In the lower part of a 19-inch cabinet, four upright rails hold panels over 9 units of 44.45 mm, to IEC 60297. Seen from the cabinet's centreline, the panel screws (M6) stand at 232.55 mm, the opening must stay clear to 225 mm, and the post's fin offers a flat face at 266 mm. The fin has M6 threads 17 mm behind the panel face, 305 mm apart and centred on the rail's height. A support angle for a sliding power unit is screwed on 45 mm behind the panel face and 174.7 mm below mid-height, and can load one rail with 225 N. A crossbar at the top hole carries a 6 kg door. The yearly need is 160, for left and right, front and rear.

An angle does both jobs: one flange faces the panels, the other lies on the post's fin. I laser-cut it from 2.66 mm DC01 and fold it once. The laser places all 27 panel holes in one setting, so their pitch doesn't depend on the fold.

The front flange is 41 mm wide, from the fin's face to the edge of the opening. The side flange is 57 mm deep, which leaves 9 mm of metal behind the support angle's hole. That load acts 28 mm behind the fixing screws: 225 N × 28 mm over their 305 mm spacing adds only 21 N to each.

Panel and angle holes are tapped M6 straight into the sheet. The thread is less than three pitches long, so these screws get half the standard torque. The angle's hole is repeated above mid-height. Turned end for end, the same rail then serves the other side, and one part covers all four places.

CAD program (build123d, mm):

```python
"""Lower rail."""

from build123d import *

HEAVY = 2.66  # rails, ties, plinth
CLEAR = {2: 2.4, 2.5: 2.9, 3: 3.4, 4: 4.5, 5: 5.5, 6: 7, 8: 9, 10: 11, 12: 14, 16: 18}  # clearance holes by thread
U = 44.45
RACK_X = 465.1 / 2  # hole columns
RACK_OPEN = 450
RACK_HOLES = (6.35, U / 2, U - 6.35)  # within one unit
RACK_Z = 173  # underside of the lowest unit
LOWER_Y = 43
BAYS = {  # first unit, height in units
    "power": (0, 6), "vent": (6, 2), "lower fans": (8, 2), "amplifiers": (10, 6), "upper fans": (16, 2),
    "computer": (18, 6), "plug-in supplies": (24, 3), "interface": (27, 1), "control": (28, 1),
    "lower rails": (0, 9), "upper rails": (8, 21),
    "connectors": (9, 3), "supplies": (18, 9),  # at the back
}
BAY_Z = {bay: RACK_Z + (first + units / 2) * U for bay, (first, units) in BAYS.items()}
BASE_Z, TOP_Z = 110, 1520
MID_Z = (BASE_Z + TOP_Z) / 2
FIN_X = 266
FIN_HOLE_Y = 60
FIN_PITCH = 30.5
LOWER_RAIL_D = 57
RAIL_END = 1.5
LOWER_RAIL_SCREWS = [MID_Z - k * FIN_PITCH for k in (9.5, 19.5)]
ANGLE_HOLE_Y = 88
ANGLE_HOLE_Z = 20
POWER_Z0 = -128
ANGLE_Z = BAY_Z["power"] + POWER_Z0
LOW = (Align.CENTER, Align.CENTER, Align.MIN)
CUT = Mode.SUBTRACT
X, Y, Z = Vector(1, 0, 0), Vector(0, 1, 0), Vector(0, 0, 1)


def aim(point, way):
    """The place at a point whose z axis runs along a way."""
    return Plane(origin=point, z_dir=way).location


def span(size, middle=0):
    return middle - size / 2, middle + size / 2


def boss(d, length, points, way=Z, mode=Mode.ADD):
    with Locations(*[aim(point, way) for point in points]):
        Cylinder(d / 2, length, align=LOW, mode=mode)


def drill(d, depth, points, way):
    boss(d, depth, points, way, CUT)


def folded(plane, path, t, r=None):
    """Section of a folded sheet: one face follows the path, the metal lies to its left; r is the inside radius, or one for each bend."""
    points = [Vector(p) for p in path]
    ways = [(b - a).normalized() for a, b in zip(points, points[1:])]
    lefts = [Z.cross(way) for way in ways]
    mitres = [lefts[0], *((a + b) / (1 + a.dot(b)) for a, b in zip(lefts, lefts[1:])), lefts[-1]]
    other = [p + m * t for p, m in zip(points, mitres)]
    radii = r if isinstance(r, tuple) else [r or t] * (len(path) - 2)
    with BuildSketch() as section:
        with BuildLine():
            Polyline(*points, *other[::-1], close=True)
        make_face()
        for k, inside in enumerate(radii, 1):
            turns_left = ways[k - 1].cross(ways[k]).Z > 0
            for corner, outer in ((points[k], turns_left), (other[k], not turns_left)):
                fillet(section.vertices().sort_by_distance(corner)[0], inside + t * outer)
    return plane * section.sketch


def rack_rail(units, corner, deep):
    """Right-hand rail, about its outer corner; tapped M6 in the pattern of IEC 60297."""
    with BuildPart() as rail:
        extrude(folded(Plane.XY, [(RACK_OPEN / 2 - corner, 0), (0, 0), (0, deep)], HEAVY), units * U / 2 + RAIL_END, both=True)
        drill(6, HEAVY, [(RACK_X - corner, 0, (k - units / 2) * U + z) for k in range(units) for z in RACK_HOLES], Y)
    return rail.part


def angle_taps():
    return [(0, ANGLE_HOLE_Y - LOWER_Y, z) for z in span(2 * (BAY_Z["lower rails"] - ANGLE_Z - ANGLE_HOLE_Z))]


with BuildPart() as rail:
    add(rack_rail(BAYS["lower rails"][1], FIN_X, LOWER_RAIL_D))
    drill(CLEAR[6], HEAVY, [(0, FIN_HOLE_Y - LOWER_Y, z) for z in span(LOWER_RAIL_SCREWS[0] - LOWER_RAIL_SCREWS[1])], -X)
    drill(6, HEAVY, angle_taps(), -X)

result = rail.part
```
